Please draw one retaining piece that serves both pulleys of a belt lift, so the fitters can't mix them up.

Upper pulley: bore 20 mm, with a keyway 6 mm wide whose floor lies 12.8 mm from the axis. The key's top is 12.5 mm from the axis. The driven shaft ends 1 mm inside the pulley's face.

Lower pulley: it turns on ball bearings. The inner ring is 20 mm in the bore and 27 mm outside, and everything beyond 27 mm rotates. The standing axle ends 0.5 mm inside the ring's face.

Both shaft ends are tapped M6. A guard sheet stands 14 mm in front of the pulleys' faces, and the screw head takes 6 mm. The belt puts no steady end load on either pulley. Two per machine makes 200 a year.

The two ends set the outside diameter between them. On the upper pulley the disc must cover the key, whose corners lie 12.9 mm from the axis. On the lower one it must stay within the 27 mm inner ring, or it would rub on what turns. A diameter of 26 mm does both.

Both shafts end short of the face, so the disc bears on the pulley or the bearing ring and not on the shaft. That takes up any end play. The hole is 6.6 mm for the M6 screw.

At 3 mm thick, with a 6 mm screw head, it leaves 5 mm to the guard. It is laser-cut from S235 plate and zinc-plated. A flat ring needs no other work.

The part in build123d (millimetres):

```python
"""Shaft washer."""

from functools import cache
from build123d import *

SHAFT_WASHER = (6.6, 26, 3)


def outline(points, r=0, plane=Plane.XY):
    """A polygon with rounded corners; a third number in a point is that corner's own radius."""
    face = Face(Wire.make_polygon([p[:2] for p in points]))
    for point in points:
        if radius := point[2] if len(point) > 2 else r:
            face = face.fillet_2d(radius, [face.vertices().sort_by_distance((*point[:2], 0))[0]])
    return plane * (face if face.normal_at().Z > 0 else -face)


def lathe(points):
    """A turned body about Z from (diameter, z) points."""
    revolve(outline([(d / 2, z) for d, z in points], plane=Plane.XZ), Axis.Z)


def ring(bore, outside, width):
    with BuildPart() as part:
        lathe([(bore, 0), (outside, 0), (outside, width), (bore, width)])
    return part.part


@cache
def make_shaft_washer():
    return ring(*SHAFT_WASHER)


result = make_shaft_washer()
```
